- Job: the upper cutting half of two-handed hedge shears, from tip to handle.
- Datum: pivot axis and inner face.
- Pivot: turns on an 8.9 mm shank that stands 4 mm above the inner face. An 18 mm washer then presses on the outer face with 530 N. Play 0.05 to 0.15 mm.
- Stop when shut: a stud's flat, 7 mm long, centred 24.5 mm behind the pivot and 15.6 mm to the back's side.
- Handle: starts 36.5 mm behind and 27 mm to the edge's side, pointing 8° outward and 10° up from the inner face. It has a 4 mm slot 106 mm deep, a ferrule of 22.5 mm bore with its front 4 mm along, and 5 mm rivets at 24 and 70 mm.
- Edge: at least 160 mm, rubbing on a matching edge out to the tip, 200 mm ahead. Stone-sharpened.
- Load: 250 N, 240 mm along the handle; 2,800 N at the stop.
- Outdoors, oiled. 20,000 a year.

The edge must be hard, but a hard tang could snap under the hand's load, so I drop forge one piece of O1 steel and harden only the blade, pivot land and heel.

It is 4.5 mm thick at the pivot. The shank ends at 4 mm, so the washer seats on the blade and not on the shank. The tang thins to 4 mm for its slot. Its edges are dressed to 22.2 mm for the ferrule, with a shoulder on the inner edge that seats on the ferrule's front.

The pivot hole is ground to 9 mm. Forging draft of 5° leans the back by 0.39 mm over the thickness, so I grind 0.4 mm off at the stop to give the stud a square face.

The edge curves at 1,150 mm radius, which keeps a slicing angle at the tip. The blade is bowed 0.7 mm toward its partner so that the edges press together. Behind a 1.5 mm land the inner face falls away by 0.5°, so the rest doesn't rub.

The model, in FreeCAD:

```python
"""Upper blade."""

import FreeCAD as App
import Part
from FreeCAD import Vector
from math import acos, asin, atan2, cos, degrees, radians, sin, sqrt, tan

BLADE_T = 4.5
FRONT_Y, BACK_Y = 15, -16  # the edge's side and the back, at the pivot
TIP_X, TIP_BACK = -200, (-196, -3.5)
BACK_CURVE_X = -90  # the back starts to curve toward the tip
EDGE_X, EDGE_R, EDGE_ARC = -23, 1150, 10  # heel and radius of the convex edge; degrees that the wheel travels
EDGE_STOCK = 0.3  # the wheel sets the edge back from the forged outline
EDGE_ANGLE, EDGE_FACET, BEVEL_ANGLE = 26, 1.5, 23  # cutting facet, and the bevel behind it
BOW = 0.7  # from heel to tip
BOW_R = (EDGE_X - TIP_X) ** 2 / (2 * BOW)
EDGE_TILT = degrees(asin(EDGE_R / BOW_R))  # of the plane in which the bowed edge lies
EDGE_LAND, RELIEF = 1.5, 0.5
HEEL_X, HEEL_Y, HEEL_R = 31, -4, 2.5
STOP_X, STOP_Y = 17, BACK_Y + 0.4  # the upper blade's back is ground square where it meets the stud
NECK_X, NECK_R = 9, 6  # foot of the neck's outer curve
DRAFT, CORNER_R = 5, 1  # of the forging
BEND_X, BEND_R, LIFT = 33, 10, 10  # the tang rises away from the inner face
NOSE_X, NOSE_Y, SPLAY = 36.5, 27, 8  # where the handle starts, and how far it points outward
TANG_ROOT, TANG_SHOULDER = 23, 3  # width at the nose; the neck tapers so far into the slot
TANG_FIT = 22.2  # its edges are dressed to bear in the ferrule, the inner one up to a shoulder that seats on the ferrule's face
TANG_L, TANG_T, TANG_END, TANG_R = 95, 4, 16, 4
PIVOT_HOLE = 9
NOSE_L = 15.5
RIVET_X = (24, 70)
RIVET_D = 5
TANG_HOLE = RIVET_D
FERRULE_L = 11.5
FERRULE_X = NOSE_L - FERRULE_L


def handle_place(lift):
    """The handle's nose and axis on a blade whose tang is bent by lift."""
    bend = App.Placement(Vector(BEND_X, 0, BLADE_T / 2), App.Rotation(Vector(0, 1, 0), -lift))
    return bend * App.Placement(Vector(NOSE_X - BEND_X, NOSE_Y, 0), App.Rotation(Vector(0, 0, 1), SPLAY))


def tangent_arc(start, along, end):
    """The arc that leaves start in the direction along and stops at end."""
    length = (end - start).Length
    heading = Vector(along).normalize()
    chord = (end - start).normalize()
    middle = start + (heading + chord) * (length / (2 * (1 + heading.dot(chord))))
    return Part.Arc(start, middle, end).toShape()


def blade_outline(lift):
    def tang(along, across):
        """A point of the tang's inner face, carried along the draft to z = 0."""
        x, y, z = handle_place(lift).multVec(Vector(along, across, -TANG_T / 2))
        return Vector(x, y + z * tan(radians(DRAFT)) * (1 if across > 0 else -1), 0)

    tip, foot = [Vector(x, FRONT_Y - EDGE_R + sqrt(EDGE_R**2 - (EDGE_X - x) ** 2), 0) for x in (TIP_X, NECK_X)]
    root, shoulder = tang(FERRULE_X, TANG_ROOT / 2), tang(TANG_SHOULDER, -TANG_ROOT / 2)
    ends = [tang(TANG_L, side * TANG_END / 2) for side in (1, -1)]
    heel, heel_top = Vector(HEEL_X, BACK_Y, 0), Vector(HEEL_X, HEEL_Y, 0)

    # the back's curve leaves the straight back tangentially
    turn = 2 * atan2(TIP_BACK[1] - BACK_Y, BACK_CURVE_X - TIP_BACK[0])
    back_r = (BACK_CURVE_X - TIP_BACK[0]) / sin(turn)
    back_mid = Vector(BACK_CURVE_X - back_r * sin(turn / 2), BACK_Y + back_r * (1 - cos(turn / 2)), 0)
    back_start, tip_back = Vector(BACK_CURVE_X, BACK_Y, 0), Vector(*TIP_BACK, 0)

    # the round at the neck's foot touches the neck's outer curve and the edge
    neck = tangent_arc(root, root - ends[0], foot).Curve
    edge_centre = Vector(EDGE_X, FRONT_Y - EDGE_R, 0)
    span = neck.Center - edge_centre
    edge_reach, neck_reach = EDGE_R + NECK_R, neck.Radius + NECK_R
    angle = atan2(span.y, span.x) + acos((edge_reach**2 + span.Length**2 - neck_reach**2) / (2 * edge_reach * span.Length))
    centre = edge_centre + Vector(cos(angle), sin(angle), 0) * edge_reach
    neck_end = neck.Center + (centre - neck.Center) * (neck.Radius / neck_reach)
    edge_start = edge_centre + (centre - edge_centre) * (EDGE_R / edge_reach)
    foot_mid = centre + (neck_end + edge_start - centre * 2).normalize() * NECK_R

    wire = Part.Wire([
        Part.makeLine(heel, heel_top),
        tangent_arc(heel_top, Vector(0, 1, 0), shoulder),
        Part.makeLine(shoulder, ends[1]),
        Part.makeLine(ends[1], ends[0]),
        Part.makeLine(ends[0], root),
        tangent_arc(root, root - ends[0], neck_end),
        Part.Arc(neck_end, foot_mid, edge_start).toShape(),
        Part.Arc(edge_start, Vector(EDGE_X, FRONT_Y, 0), tip).toShape(),
        Part.makeLine(tip, tip_back),
        Part.Arc(tip_back, back_mid, back_start).toShape(),
        Part.makeLine(back_start, heel),
    ])

    # round the other corners on a thin slab and take its upper face
    down = Vector(0, 0, -1)
    slab = Part.Face(wire).extrude(down)
    for corner, radius in ((heel, HEEL_R), (shoulder, NECK_R), (ends[0], TANG_R), (ends[1], TANG_R)):
        middle = corner + down * 0.5
        upright = min(slab.Edges, key=lambda e: (e.CenterOfMass - middle).Length)
        slab = slab.makeFillet(radius, [upright])
    return max(slab.Faces, key=lambda f: f.CenterOfMass.z).OuterWire


def knee(lift, side):
    """The x at which the inner (-1) or outer (1) face turns into the tang's."""
    return BEND_X + side * (BLADE_T - TANG_T / cos(radians(lift))) / 2 / tan(radians(lift))


def side_view(lift):
    """The bowed blade's thickness and the bent tang's."""
    far = 2 * TANG_L
    sweep = -2 * TIP_X / BOW_R

    def point(x, z):
        return Vector(x, -far, z)

    def bow(angle, z):
        return point(EDGE_X - BOW_R * sin(angle), z - BOW_R * (1 - cos(angle)))

    inner, outer = knee(lift, -1), knee(lift, 1)
    straight = Part.makePolygon([
        point(EDGE_X, 0),
        point(inner, 0),
        point(far, (far - inner) * tan(radians(lift))),
        point(far, BLADE_T + (far - outer) * tan(radians(lift))),
        point(outer, BLADE_T),
        point(EDGE_X, BLADE_T),
    ])
    wire = Part.Wire(
        [Part.Arc(bow(sweep, 0), bow(sweep / 2, 0), point(EDGE_X, 0)).toShape()]
        + straight.Edges
        + [
            Part.Arc(point(EDGE_X, BLADE_T), bow(sweep / 2, BLADE_T), bow(sweep, BLADE_T)).toShape(),
            Part.makeLine(bow(sweep, BLADE_T), bow(sweep, 0)),
        ]
    )
    plate = Part.Face(wire).extrude(Vector(0, 2 * far, 0))
    bends = [e for e in plate.Edges if e.BoundBox.YLength > far and 0 < e.CenterOfMass.x < TANG_L]
    return plate.makeFillet(BEND_R, bends)


def faces_up(face):
    u0, u1, v0, v1 = face.ParameterRange
    return face.normalAt((u0 + u1) / 2, (v0 + v1) / 2).z > 0.9


def blade_blank(lift, plate):
    """Blade, neck and tang in one, as thick as plate, with draft and rounded corners."""
    reach = TANG_L / 4
    outline = blade_outline(lift)
    sections = []
    for z in (-reach, reach):
        section = outline.makeOffset2D(-z * tan(radians(DRAFT)), join=2)
        sections.append(section.translated(Vector(0, 0, z)))
    blank = Part.makeLoft(sections, True, True).common(plate)
    top = [e for f in blank.Faces if faces_up(f) for e in f.Edges]
    rim = [e for e in top if sum(e.isSame(other) for other in top) == 1]
    return blank.makeFillet(CORNER_R, rim)


def along_edge(*corners):
    """What a wheel of this section (behind the edge, above it) takes off on its way from heel to tip."""
    tilt = radians(EDGE_TILT)
    radius = EDGE_R - EDGE_STOCK
    heel_y = FRONT_Y - EDGE_STOCK
    centre = Vector(EDGE_X, heel_y - radius * cos(tilt), -radius * sin(tilt))
    points = [Vector(EDGE_X, heel_y - behind, above) for behind, above in corners]
    section = Part.Face(Part.makePolygon(points + points[:1]))
    return section.revolve(centre, Vector(0, -sin(tilt), cos(tilt)), EDGE_ARC)


def bevel():
    """The cutting facet and the bevel behind it."""
    facet = EDGE_FACET * tan(radians(EDGE_ANGLE))
    top = facet + BLADE_T
    return along_edge((-EDGE_FACET, -facet), (EDGE_FACET, facet), (EDGE_FACET + BLADE_T / tan(radians(BEVEL_ANGLE)), top), (-EDGE_FACET, top))


def relief():
    """Off the inner face, so that only the edge's land rubs."""
    width = FRONT_Y - BACK_Y
    return along_edge((0, -EDGE_LAND * tan(radians(RELIEF))), (0, -1), (width, -1), (width, (width - EDGE_LAND) * tan(radians(RELIEF))))


def tang_flats(lift):
    """What is dressed off the tang's outer and inner edge."""
    across = (TANG_FIT + TANG_T) / 2
    flats = Part.Compound([
        Part.makeBox(2 * NOSE_L, TANG_T, 2 * TANG_T, Vector(x, y - TANG_T / 2, -TANG_T))
        for x, y in ((-FERRULE_X, across), (FERRULE_X, -across))
    ])
    flats.Placement = handle_place(lift)
    return flats


def blade(lift):
    half = blade_blank(lift, side_view(lift))
    for ground in (bevel(), relief(), tang_flats(lift)):
        half = half.cut(ground)
    rivets = Part.Compound([Part.makeCylinder(TANG_HOLE / 2, 2 * BLADE_T, Vector(x, 0, -BLADE_T)) for x in RIVET_X])
    rivets.Placement = handle_place(lift)
    pivot = Part.makeCylinder(PIVOT_HOLE / 2, 4 * BLADE_T, Vector(0, 0, -2 * BLADE_T))
    return half.cut(rivets).cut(pivot)


stop = Part.makeBox(HEEL_X, BLADE_T, BLADE_T, Vector(STOP_X, STOP_Y - BLADE_T, 0))

result = blade(LIFT).cut(stop)
Part.show(result)
```
